A powder-coated chimney slides up and down through the roof of a disinfection robot, 300 mm each way at 20 mm/s. We want dust and droplets wiped off it before they get inside.

The chimney is 150 mm square with 40 mm corner radii. Its front has a flute 56 mm wide and 2 mm deep. From its axis, four spacers 10 mm across stand at ±93 mm sideways and ±62 mm fore and aft. They hold the roof 2 mm above a guide ring, and the wiper lives in that gap. The chimney can wander 0.5 mm in the ring.

It descends by its own weight, about 32 N, so drag has to be slight. The coating must not be scratched. 200 a year, replaced in service.

Low drag on a painted surface points to felt rather than a rubber lip. It is 1.5 mm polyester felt, cut with a knife to 210 × 176 mm, and lies loose in the gap between ring and roof. A laser would melt the cut into a hard bead, just where the felt rubs on the coating.

The opening is 149.4 mm square with 39.7 mm corners, so the felt presses on the chimney by 0.3 mm all round. More would wipe harder but take a larger share of the 32 N that brings the chimney down; the drag still has to be measured.

The four holes are 11 mm for 10 mm spacers. That leaves the felt 0.5 mm to float, so that it can follow the chimney as it wanders, instead of being pressed on one side. For that it also needs play in height, and at 1.5 mm thick it has 0.5 mm: 2 mm felt has none in a 2 mm gap, and a piece slightly over size is pinched. Held fast, it would be pressed by 0.8 mm on one side and stand 0.2 mm off on the other.

The flute is 2 mm deep, and a 0.3 mm overlap does not reach its floor. With a straight edge that strip, 56 mm wide, would pass unwiped and carry its dust and droplets inside. So the front edge of the opening has a tongue 2 mm long, which presses on the flute's floor by the same 0.3 mm, and on its sloping sides by 0.2 mm. The tongue is 56 mm wide at its root and 52 mm at its tip, as the flute narrows to 52 mm at its floor. With the chimney down, the flute still reaches 6 mm above the felt, so the tongue never leaves it. It adds about 12% to the length of felt that rubs, so the drag has to be measured with the tongue in place.

The model, in FreeCAD:

```python
"""Wiper. Polyester felt, cut under the chimney's size; it floats between guide ring and roof, and its tongue wipes the flute.
The chimney's axis stands at x = 0, y = 57; the front is toward -y, and z = 0 is the felt's underside."""

import FreeCAD as App
import Part
from FreeCAD import Vector

MAST_Y = 57
MAST_W = 150
MAST_R = 40
FLUTE_W = 56
FLUTE_DEPTH = 2
RING_W = 210
RING_L = 176
WIPER_T = 1.5  # the spacers keep the gap at 2, so the felt is free to move
WIPER_SPACER_D = 10
RING_SCREWS = (93, 62)


def pair(v):
    return v, -v


def quad(x, y, about=(0, 0)):
    return [(about[0] + a, about[1] + b) for a in pair(x) for b in pair(y)]


def rounded_plate(w, l, r, t):
    """A plate around the chimney's axis, with round corners."""
    plate = Part.makeBox(w, l, t, Vector(-w / 2, MAST_Y - l / 2, 0))
    return plate.makeFillet(r, [e for e in plate.Edges if e.BoundBox.ZLength > t / 2])


RING_HOLES = quad(*RING_SCREWS, (0, MAST_Y))


def mast(t, play=0.0):
    return rounded_plate(MAST_W + 2 * play, MAST_W + 2 * play, MAST_R + play, t)


play = -0.3
t = WIPER_T
hole = WIPER_SPACER_D + 1
edge = MAST_Y - MAST_W / 2 - play  # the front edge of the opening
# The tongue narrows as the flute does, and is drawn from 1 mm inside the felt
tongue = [Vector(s * (FLUTE_W / 2 - out), edge + out, 0) for s, out in ((-1, -1), (1, -1), (1, FLUTE_DEPTH), (-1, FLUTE_DEPTH))]

guide = rounded_plate(RING_W, RING_L, 16, t).cut(mast(t, play))
guide = guide.fuse(Part.Face(Part.makePolygon(tongue + tongue[:1])).extrude(Vector(0, 0, t)))
guide = guide.cut([Part.makeCylinder(hole / 2, t, Vector(x, y, 0)) for x, y in RING_HOLES])

result = guide.removeSplitter()
Part.show(result)
```
